- Function: the lowest rigid piece of an exoskeleton's left leg. It holds the shin cuff and anchors two elastic straps that lift the toes.
- Datum: knee pivot, leg at mid-length. The piece lies flat on the outer face of a link and slides 15 mm up or down on it.
- Two guides behind it, at 57 and 104 mm below the pivot, each with M3 screws 15 mm fore and aft of the centre line.
- A 6 mm pin fixed in the link, 66 mm below, must end the travel both ways.
- Index plunger, M8 × 1 with 5 mm of thread, at 95 mm. It stands on a 2.4 mm collar, so that its thread ends within the piece.
- Cuff spacer: two M3 screws at 146 and 166 mm, 5 mm forward of the centre line.
- Straps 20 mm wide: one leaves forward, 51° below horizontal; the other leaves round the back of the calf, 30° below.
- Strap anchors no lower than 230 mm.
- Push of 40 N sideways at the cuff.
- Sweat and rain; 100 a year.

Everything except the rear strap's anchor lies in one plane, so the strut is a flat plate with one curved hook. It is cut from 3 mm 7075-T6, 36 mm wide at the guides. Below the lower guide, 40 N at 52 mm is 2.1 N·m, or about 46 MPa between the screw holes.

A slot 6.4 mm wide, with 30 mm between its end centres, lets the pin pass and ends the travel. Screws and plunger thread straight into the plate.

The plate narrows past the cuff to 26 mm and ends 220 mm below the knee. The front strap's slot, 4 × 22 mm, lies square to its pull, with 7 mm of metal outside its middle and 4.9 mm outside its ends. At the back the hook is rolled through 75° at 45 mm inside radius, so it follows the calf. Its outer fibre stretches 3 / 93 = 3.2%, which this alloy takes cold. The tip carries the second slot, tilted by 30°. The hook has no window: one 8 mm high would save 1 g, but it would leave only 13 of the hook's 21 mm, and the hook would kink there as it is rolled.

Square edges would fray the webbing, so those of both strap slots are rounded to 1 mm on both faces. At the faces, the front slot then has 6 mm of metal outside its middle and 3.9 mm outside its ends. Bare, this alloy pits in sweat, so the finished strut is primed and painted, with its threads masked.

The model, in CadQuery:

```python
"""Left shin strut. The origin is on the knee's axis, 6 mm inward of the strut's inner face; Y points up and Z outward. It is drawn for the right leg, X forward, and mirrored at the end, so that X then points backward."""

import math
import cadquery as cq

SHIN = 220
SIDES = (1, -1)
SHIN_TRAVEL = (-15, 15)
LINK_Z = 1
HUB_TOP = 6
KNEE_LINK_T = HUB_TOP - LINK_Z
GUIDE_PIN_Y = -66
STRUT_SLOT = 6.4
SHIN_BUTTON_Y = -95
STRUT_GUIDE_YS = (-57, -104)
STRUT_GUIDE_X = 15
STRUT_GUIDE_SCREWS = [(hand * STRUT_GUIDE_X, y) for y in STRUT_GUIDE_YS for hand in SIDES]
STRUT_Z, STRUT_T, STRUT_W, STRUT_NECK, STRUT_TOP, STRUT_TAPER = LINK_Z + KNEE_LINK_T, 3, 36, 26, -37, (-118, -172)
HEEL_R, THROAT_R, HOOK_H, HOOK_R, HOOK_TURN, TAB_H, TAB_SLOT = 30, 12, 21, 45, 75, 28, 10
HEEL = cq.Vector(STRUT_W / 2 - HEEL_R, HEEL_R - SHIN)
HOOK_X = STRUT_W / 2 - STRUT_NECK - THROAT_R
STRAP_SLOT, HEEL_SLOT, TAB_BAR = (4, 22), 21, 6
SLOT_EDGE_R = 1  # square edges would fray the straps
SHIN_CUFF = (STRUT_W / 2 - STRUT_NECK / 2, -156)
SPACER_PITCH = 20
FRONT_SLOPE = 51
REAR_SLOPE = 30


def strap_slot(workplane):
    """The cutter for a strap's slot, centred on the workplane."""
    return workplane.box(*STRAP_SLOT, 3 * STRUT_T).edges("|Z").fillet(1.2)


def strut_face():
    """The flat part of the shin strut, up to where the hook begins."""
    half, neck, top = STRUT_W / 2, STRUT_W / 2 - STRUT_NECK, HOOK_H - SHIN
    corner = 10
    throat = THROAT_R * math.sqrt(0.5)
    waist = ((neck - half) / 2, sum(STRUT_TAPER) / 2)
    face = (
        cq.Workplane("XY", origin=(0, 0, STRUT_Z))
        .moveTo(-half, STRUT_TAPER[0])
        .lineTo(-half, STRUT_TOP - corner)
        .tangentArcPoint((-half + corner, STRUT_TOP), relative=False)
        .lineTo(half - corner, STRUT_TOP)
        .tangentArcPoint((half, STRUT_TOP - corner), relative=False)
        .lineTo(half, HEEL.y)
        .tangentArcPoint((HEEL.x, -SHIN), relative=False)
        .lineTo(HOOK_X, -SHIN)
        .lineTo(HOOK_X, top)
        .threePointArc((HOOK_X + throat, top + THROAT_R - throat), (neck, top + THROAT_R))
        .lineTo(neck, STRUT_TAPER[1])
        .tangentArcPoint(waist, relative=False)
        .tangentArcPoint((-half, STRUT_TAPER[0]), relative=False)
        .close()
        .moveTo(0, GUIDE_PIN_Y + sum(SHIN_TRAVEL) / 2)
        .slot2D(SHIN_TRAVEL[1] - SHIN_TRAVEL[0] + STRUT_SLOT, STRUT_SLOT, 90)
        .extrude(STRUT_T)
    )
    heel = cq.Workplane("XY", origin=(HEEL.x, HEEL.y, STRUT_Z + STRUT_T / 2))
    return face.cut(strap_slot(heel.transformed(rotate=(0, 0, -FRONT_SLOPE)).center(HEEL_SLOT, 0)))


def strut_tab():
    """The hook's flat tip, with the rear strap's slot; x runs on from the hook, y up from the strut's end."""
    slope = math.radians(REAR_SLOPE)
    end = TAB_SLOT + (STRAP_SLOT[0] / 2 + TAB_BAR) / math.cos(slope)
    plane = cq.Plane(origin=(HOOK_X, -SHIN, STRUT_Z + STRUT_T / 2), xDir=(-1, 0, 0), normal=(0, 0, -1))
    tab = (
        cq.Workplane(plane)
        .polyline([
            (0, 0),
            (end - TAB_H / 2 * math.tan(slope), 0),
            (end + TAB_H / 2 * math.tan(slope), TAB_H),
            (TAB_SLOT, TAB_H),
            (0, HOOK_H),
        ])
        .close()
        .extrude(STRUT_T / 2, both=True)
        .edges("(|Z) and (not >X)")
        .fillet(2)
    )
    slot = cq.Workplane(plane).transformed(offset=(TAB_SLOT, TAB_H / 2, 0), rotate=(0, 0, -REAR_SLOPE))
    return tab.cut(strap_slot(slot))


STRUT_SCREWS = [*STRUT_GUIDE_SCREWS, *[(SHIN_CUFF[0], SHIN_CUFF[1] + k * SPACER_PITCH / 2) for k in (1, -1)]]


def make_right_shin_strut():
    hook = (
        cq.Workplane("YZ", origin=(HOOK_X, HOOK_H / 2 - SHIN, STRUT_Z + STRUT_T / 2))
        .rect(HOOK_H, STRUT_T)
        .revolve(HOOK_TURN, (0, -HOOK_R - STRUT_T / 2), (-1, -HOOK_R - STRUT_T / 2))
    )
    axis_z = STRUT_Z - HOOK_R
    tab = strut_tab().rotate((HOOK_X, 0, axis_z), (HOOK_X, -1, axis_z), HOOK_TURN)
    strut = strut_face().union(hook).union(tab)

    # both strap slots lie below the taper, and the pin's slot above it
    slot_edges = [
        edge
        for face in strut.faces("%PLANE").vals()
        for wire in face.innerWires()
        for edge in wire.Edges()
        if edge.Center().y < STRUT_TAPER[1]
    ]
    strut = strut.newObject(slot_edges).fillet(SLOT_EDGE_R)

    return (
        strut.copyWorkplane(cq.Workplane("XY", origin=(0, 0, STRUT_Z + STRUT_T)))
        .pushPoints(STRUT_SCREWS)
        .hole(3)  # M3
        .pushPoints([(0, SHIN_BUTTON_Y)])
        .hole(8)  # M8 x 1
    )


result = make_right_shin_strut().mirror("YZ")
```
